On top of a robot's shoulder, a short upright post turns a camera frame along with the arm. This part fixes the post to the shoulder's plastic lid.

Datum: the centre of the lid's level boss.
- Boss: 110 across, closed on top, with four M4 inserts, 8 mm deep, on a 90 circle at 45°.
- Post: 40 mm square slotted profile with an M8 thread, 20 deep, in its lower end. Its axis lies 27 mm beside the datum, at 180°, on the axis about which the shoulder turns.
- Load: 10 N m about the post.
- Visible, next to painted covers.
- 120 a year.

A flat disc does this, so I have it laser-cut from 8 mm 5052 sheet, drilled, reamed, tumbled and painted like the arm. At 110 across it ends flush with the boss, and the corners of the offset post, 51 mm from the centre, still stand on it.

The post is held by one M8 screw from below. The boss is closed, so the head must not stand out: it is countersunk and lies 0.25 mm under the face. At 10 kN the screw presses the post down only close round its hole, at a mean radius of about 7 mm, so friction there holds about 10 kN × 0.15 × 7 mm = 10.5 N m. That is barely the load: with the screw alone, the post has no reserve and can work loose as the shoulder starts and stops. So there is a reamed 8 mm hole 19 mm from the screw, toward the disc's centre, for an 8 × 16 dowel. It is pressed in flush with the underside, and stands 8 mm up in the 8.2 mm slot of the post. The dowel can take the whole load, 10 N m / 19 mm = 530 N, and its play of 0.1 mm on either side lets the post turn by no more than 0.3°. The hole is plugged while the plate is painted.

Four 4.5 holes take M4 screws into the inserts. They lie beside the post, with about 8 mm between it and their heads, so a key gets in.

The model, in FreeCAD:

```python
"""Crown plate."""

import math
import FreeCAD as App
import Part
from FreeCAD import Vector

CLEAR = {3: 3.4, 4: 4.5, 5: 5.5, 6: 6.6, 8: 9, 10: 11, 12: 13.5}
SUNK_HEAD = 2.24  # ISO 10642, times the thread
SUNK_BELOW = 0.5  # countersunk heads lie this far under the surface of a collar, and half as far under that of this plate


def polar(r, degrees):
    return r * math.cos(math.radians(degrees)), r * math.sin(math.radians(degrees))


CROWN = ((0, -150, 210, 0), (0, -172, 210, 2), (0, -200, 209, 7), (-10, -236, 191, 15), (-27, -265, 158, 19))
LID_BOSS_D = 110  # its top is level, and carries the crown post
LID_BOSS_SCREWS = 90, 4, 4, 45  # pitch circle, count, thread, start angle
FLIP = App.Rotation(Vector(1, 0, 0), 180)
CROWN_PLATE_X, CROWN_PLATE_T = -CROWN[-1][0], 8
CROWN_POST_SCREW = App.Placement(Vector(-CROWN_PLATE_X, 0, 0), FLIP)  # in the crown plate, on the axis of J1
CROWN_DOWEL_D, CROWN_DOWEL_AT = 8, (19 - CROWN_PLATE_X, 0)  # reamed H7; the dowel stands in the post's slot and keeps it from turning


def rod(d, z0, z1, x=0, y=0):
    """A cylinder along z."""
    return Part.makeCylinder(d / 2, z1 - z0, Vector(x, y, z0))


def countersink(m, depth):
    """The room of an ISO 10642 screw whose head's top lies on z = 0."""
    head, hole = SUNK_HEAD * m, CLEAR[m]
    neck_z = (hole - head) / 2
    cone = Part.makeCone(hole / 2, head / 2 + 1, 1 - neck_z, Vector(0, 0, neck_z))
    return cone.fuse(rod(hole, -depth, neck_z))


pcd, count, screw, start = LID_BOSS_SCREWS
points = [polar(pcd / 2, start + k * 360 / count) for k in range(count)]

sink = countersink(8, CROWN_PLATE_T)
sink_at = CROWN_POST_SCREW * App.Placement(Vector(0, 0, -SUNK_BELOW / 2), App.Rotation())

plate = rod(LID_BOSS_D, 0, CROWN_PLATE_T)
for x, y in points:
    plate = plate.cut(rod(CLEAR[screw], 0, CROWN_PLATE_T, x, y))
plate = plate.cut(rod(CROWN_DOWEL_D, 0, CROWN_PLATE_T, *CROWN_DOWEL_AT))
plate = plate.cut(sink.transformed(sink_at.toMatrix()))

result = plate.removeSplitter()
Part.show(result)
```
